- Fixed pole of a guitar pickup's rear coil: leads flux from a bar magnet up toward all six strings, whose outer two are 50 mm apart.
- Datum: the baseplate's upper face, z = 0, on the long axis of the coil's slot.
- Magnet: 54 mm long, z = 0 to 3.2, its pole face 1.45 mm from the axis. Any gap there costs signal.
- Coil bobbin: slot from z = 3.2 to 14.2, 54.2 x 3.32 mm at its narrowest, corners R0.4.
- A wooden spacer starts 1.8 mm from the axis on the side away from the magnet.
- The cover's underside is at z = 14.2 and must rest on the bobbin alone.
- Indoor air, unsealed.
- Needed: 6,000 a year.

One flat bar serves all six strings, since nothing here has to be adjusted. At 53.5 mm it reaches 1.75 mm past each outer string and drops into the slot with 0.35 mm at each end.

It is 3 mm thick. With its face against the magnet it still has at least 0.1 mm to the slot's wall on either side, so the magnet and not the bobbin decides where it stands. Standing on the baseplate, it covers the magnet's full 3.2 mm height.

The height of 13.8 mm ends 0.4 mm under the cover, so the cover can be pressed down on the bobbin.

DC01 is soft, low-carbon steel and carries flux well. Strip is bought 3 mm thick and 13.8 mm wide, so each blade costs one cut. Tumbling takes off the burr, which would hold the face off the magnet, and nickel plating keeps rust away.

The part in CadQuery (millimetres):

```python
"""Blade, drawn about its own middle, which in place stands 0.05 mm off the slot's axis, away from the magnet."""

import cadquery as cq

BLADE_L, BLADE_H, BLADE_T = 53.5, 13.8, 3
length = BLADE_L
width = BLADE_T
height = BLADE_H

result = cq.Workplane("XY").rect(length, width).extrude(height)
```
